The electronics of a toy quadcopter sit on one board, which must be light and carry 12 A for a moment. From its centre, the frame below offers screw bosses at (0, ±14) for 1.7 mm screws, props under the edges near x = -19.4 and 18.7, and a 1.5 mm pin at (19, 0). Leads rise on the four diagonals at r = 22 to headers of 3.8 x 12.5 mm with four pins at 2.5 mm pitch; a camera lead comes up at (-24, 7) to a three-pin header of 1.5 mm pitch, two cell leads come from (32, 5), and a 0.7 mm wire aerial is soldered in. The opening above is 37.6 mm wide and runs from x = -27 to 34.5, narrowing at both ends. Yearly need: 120,000.

The outline is 38 x 35 mm with its corners cut 19.2 mm from the centre. Full corners would reach 25.8 mm and block the leads that rise at 22. Each cut edge is 13.2 mm long, so a 12.5 mm header fits along it, with its pins at r = 16.4.

The camera's pins lie at x = -16.6 and the cell's two holes at x = 15.6, each on the side where its leads arrive. The cell's holes are the largest of the soldered ones, 1.15 mm, and stand 4.6 mm apart.

The two screw holes are symmetrical and would accept the board turned half round. A notch of 1 mm radius at (19, 0) fits the pin and prevents that.

FR4 of 0.8 mm weighs 1155 mm² x 0.8 x 1.85 mg = 1.7 g; the usual 1.6 mm would double it. The props support the two ends that the screws leave free when plugs are pushed in.

CAD program (CadQuery, mm):

```python
"""Flight board."""

from math import sqrt
import cadquery as cq

CLEARANCE = 2
BOARD = (38, 35, 0.8)
BOARD_CORNER = 19.2
BOARD_SCREWS = ((0, -14), (0, 14))
BOARD_KEY = (19, 0)
ARM_PITCH = 2.5
ARM_PIN_R = 16.4
ARM_PIN_HOLE = 0.95
CAMERA_PITCH = 1.5
CAMERA_PIN_X = -16.6
CAMERA_PIN_HOLE = 0.73
POWER_PAD_X, POWER_PAD_PITCH, POWER_PAD_HOLE = 15.6, 4.6, 1.15
AERIAL_AT = (-1.6, -9)
AERIAL_D = 0.7


def board_outline():
    x, y, cut = BOARD[0] / 2, BOARD[1] / 2, BOARD_CORNER * sqrt(2)
    return [(x, y_) for y_ in (x - cut, cut - x)] + [(cut - y, y), (y - cut, y), (-x, cut - x), (-x, x - cut), (y - cut, -y), (cut - y, -y)]


def pin_row(count, pitch):
    return [(k - (count - 1) / 2) * pitch for k in range(count)]


arm_row = (
    cq.Workplane("XY")
    .pushPoints([(0, y) for y in pin_row(4, ARM_PITCH)])
    .circle(ARM_PIN_HOLE / 2)
    .extrude(BOARD[2])
)
arm_pins = (
    cq.Workplane("XY")
    .polarArray(ARM_PIN_R, 45, 360, 4)
    .eachpoint(lambda loc: arm_row.val().moved(loc))
)

board = (
    cq.Workplane("XY")
    .polyline(board_outline())
    .close()
    .extrude(BOARD[2])
    .faces(">Z")
    .workplane()
    .pushPoints([BOARD_KEY])
    .hole(2)
    .pushPoints(BOARD_SCREWS)
    .hole(CLEARANCE)
    .cut(arm_pins)
    .pushPoints([(CAMERA_PIN_X, y) for y in pin_row(3, CAMERA_PITCH)])
    .hole(CAMERA_PIN_HOLE)
    .pushPoints([(POWER_PAD_X, y) for y in pin_row(2, POWER_PAD_PITCH)])
    .hole(POWER_PAD_HOLE)
    .pushPoints([AERIAL_AT])
    .hole(AERIAL_D + 0.1)
)

result = board
```
